Two of these per tractor, 400 a year, one on each flank of the drawbar. They connect the drawbar to its pitch pin and take the thrust of a hold-down spring.

Put the origin on the pin's axis, x along the drawbar, y up and square to it. The pin is 12 mm. The drawbar is a 30 × 30 mm steel tube with corners rounded at 3 mm, centred on x, starting at x = 16. Ahead of it, a 27 mm wide knuckle with flanged bushes fills the space between the flanks. The spring pushes on a round steel seat, 42 mm across, centred between the flanks. The seat's back is a plane through (79.7, 34.1) that rises at 57 degrees to the drawbar.

Each flank takes about 600 N at the pin, and up to 320 N from the spring, square to that plane and away from the pin. Wet, gritty conditions.

The tube can't reach the pin because the knuckle is in the way, so flat plates on its flanks must bridge the gap. I laser-cut them from 5 mm S235 and weld them to the tube.

Round the pin the plate is an eye of 13 mm radius with a 12.2 mm hole. Beside the hole 13.8 × 5 = 69 mm² remain, so 600 N gives 9 N/mm². The hole is drilled through both plates after welding, which keeps them in line.

The plate runs back to x = 100, so some 80 mm of it lies along the tube for the weld. From there an ear rises to y = 47. Its front edge follows the 57 degree plane, so the spring seat lies flat against both ears, and the thrust goes straight into the plates' depth instead of bending them sideways. The band along the tube is 26 mm high, 2 mm inside the tube's edges. The tube's flat is only 30 - 2 × 3 = 24 mm high, so the band's edges stand 1 mm over the rounded corners, and the weld fills the groove between edge and round; there is no flat ledge for it.

The part in CadQuery (millimetres):

```python
"""Drawbar link. Its ear carries the spring's seat."""

import math
import cadquery as cq

sin = lambda a: math.sin(math.radians(a))
cos = lambda a: math.cos(math.radians(a))
RISE = 21
COIL_R, COIL_FROM, COIL_TO = 84, 109, 47  # the hold-down spring's ends, round the pitch pin
COIL_SEAT_T = 5
BUSH_D = 12
LINK_T = 5
LINK_L = 100
LINK_H = 26


def polar(r, angle, centre=(0, 0)):
    return centre[0] + r * cos(angle), centre[1] + r * sin(angle)


def crossing(a, a_angle, b, b_angle):
    """Where the line through a meets the line through b; angles from +x."""
    along = ((b[0] - a[0]) * sin(b_angle) - (b[1] - a[1]) * cos(b_angle)) / sin(b_angle - a_angle)
    return polar(along, a_angle, a)


KING_HOLE = BUSH_D + 0.2
COIL_L = 2 * COIL_R * sin((COIL_FROM - COIL_TO) / 2)
COIL = polar(COIL_R, COIL_FROM - RISE)  # the spring's fore end, from the pitch pin
SEAT_ANGLE = (COIL_FROM + COIL_TO) / 2 - RISE  # along the seat, square to the spring


def on_ear(down, aft):
    return polar(COIL_L + COIL_SEAT_T + aft, SEAT_ANGLE - 90, polar(-down, SEAT_ANGLE, COIL))


h = LINK_H / 2
ear = [on_ear(-16, 8), on_ear(-16, 0), crossing(on_ear(0, 0), SEAT_ANGLE, (0, h), 0)]
points = [(0, -h), (LINK_L, -h), *ear, (0, h)]

link = cq.Workplane("XY").polyline(points).close().extrude(LINK_T)
for k, radius in [(1, 12), (2, 3), (3, 2), (4, 3)]:  # index of a corner, radius
    corner = cq.selectors.NearestToPointSelector((*points[k], LINK_T / 2))
    link = link.edges("|Z").edges(corner).fillet(radius)

link = link.union(cq.Workplane("XY").circle(h).extrude(LINK_T))
link = link.cut(cq.Workplane("XY").circle(KING_HOLE / 2).extrude(LINK_T))

result = link
```
